Design the front shell of the cabinet door; separate 1.9 mm caps close its top and bottom. The finished door is 800 mm wide and 480 mm high, like the cabinet. Datum: x forward from the cabinet's front rim, y from the middle, z from the underside. Leave a 2 mm gap to the rim.

Devices on the front, with a 3 mm trim panel between them and the door:
- touch screen, body 190 x 136 mm, centred at z 196, with M4 screws from behind at ±104 and ±80 mm from its centre
- six 22 mm push buttons at y ±222, z 147, 209 and 271, reaching 45 mm behind the trim's face, plus cables
- camera: cables at z 425, M5 screws at y ±48, z 443

Hinges on one side and keepers on the other take M5 screws from inside at x 19, z 63, 95, 393 and 425. People brush past it. 200 a year.

Hinges and keepers screw on 19 mm in front of the rim, where a flat door would have no side walls. The door is therefore a shallow tray, 73 mm deep. That also leaves about 30 mm behind the buttons for their cables.

The shell is one sheet of 1.9 mm DC01, laser-cut and folded twice on a punch of 20 mm radius. The large round is there for people who brush past, and it leaves no seam at the front. The shell is 476.2 mm high, which leaves room for the two caps within 480.

The screen's opening is 192 x 138 mm, 1 mm clear all round, and the buttons get 22.5 mm holes. All screw holes are plain clearance holes, because the threads are in the devices and fittings; no screw head shows outside.

The part in CadQuery (millimetres):

```python
"""Door, drawn in the truck's coordinates: the cabinet's front rim is at x = 385 and the finished door's underside at z = 1345."""

import cadquery as cq

SIDES = (-1, 1)
T2 = 1.9
CLEAR = {3: 3.4, 4: 4.5, 5: 5.5, 6: 6.6, 8: 9, 10: 11, 12: 13.5, 16: 17.5, 22: 22.5}
HALF = 400
BOX_X = (85, 385)
BOX_Z = (1345, 1825)
DOOR_X = 460
DOOR_GAP = 2
DOOR_R = 20
HINGE_Z = (1424, 1754)
HINGE_PITCH = 16
HINGE_HOLE = 18
HINGE_X = BOX_X[1] + DOOR_GAP / 2
BUTTON_Y, BUTTON_Z, SCREEN_Z = 222, (1492, 1554, 1616), 1541
SCREEN_BOLTS = [(a * 104, SCREEN_Z + b * 80) for a in SIDES for b in SIDES]
VISOR_Z = 1770
VISOR_BOLTS = [(s * 48, VISOR_Z + 18) for s in SIDES]


def hinge_spots(side):
    """Screw holes of hinges and latches: side -1 on the cabinet, 1 on the door."""
    return [(HINGE_X + side * HINGE_HOLE, z + s * HINGE_PITCH) for z in HINGE_Z for s in SIDES]


def block(front, half, radius):
    """A block from the door's back edge to front, with its two front uprights rounded."""
    return (
        cq.Workplane("XY", origin=(back, 0, BOX_Z[0] + T2))
        .box(front - back, 2 * half, BOX_Z[1] - BOX_Z[0] - 2 * T2, centered=(False, True, False))
        .edges("|Z and >X")
        .fillet(radius)
    )


back = BOX_X[1] + DOOR_GAP
door = block(DOOR_X, HALF, DOOR_R + T2).cut(block(DOOR_X - T2, HALF - T2, DOOR_R))

# Buttons, screen and camera
screen = (
    cq.Workplane("XY", origin=(DOOR_X - T2 / 2, 0, SCREEN_Z))
    .box(T2, 192, 138)
    .edges("|X")
    .fillet(3)
)
door = (
    door.cut(screen)
    .copyWorkplane(cq.Workplane("YZ", origin=(DOOR_X, 0, 0)))
    .pushPoints([(s * BUTTON_Y, z) for s in SIDES for z in BUTTON_Z] + [(0, VISOR_Z)])
    .hole(CLEAR[22], T2)
    .pushPoints(SCREEN_BOLTS)
    .hole(CLEAR[4], T2)
    .pushPoints(VISOR_BOLTS)
    .hole(CLEAR[5], T2)
)

# Hinges and latches
door = (
    door.copyWorkplane(cq.Workplane("XZ", origin=(0, -HALF, 0)))
    .pushPoints(hinge_spots(1))
    .hole(CLEAR[5], 2 * HALF)
)

result = door
```
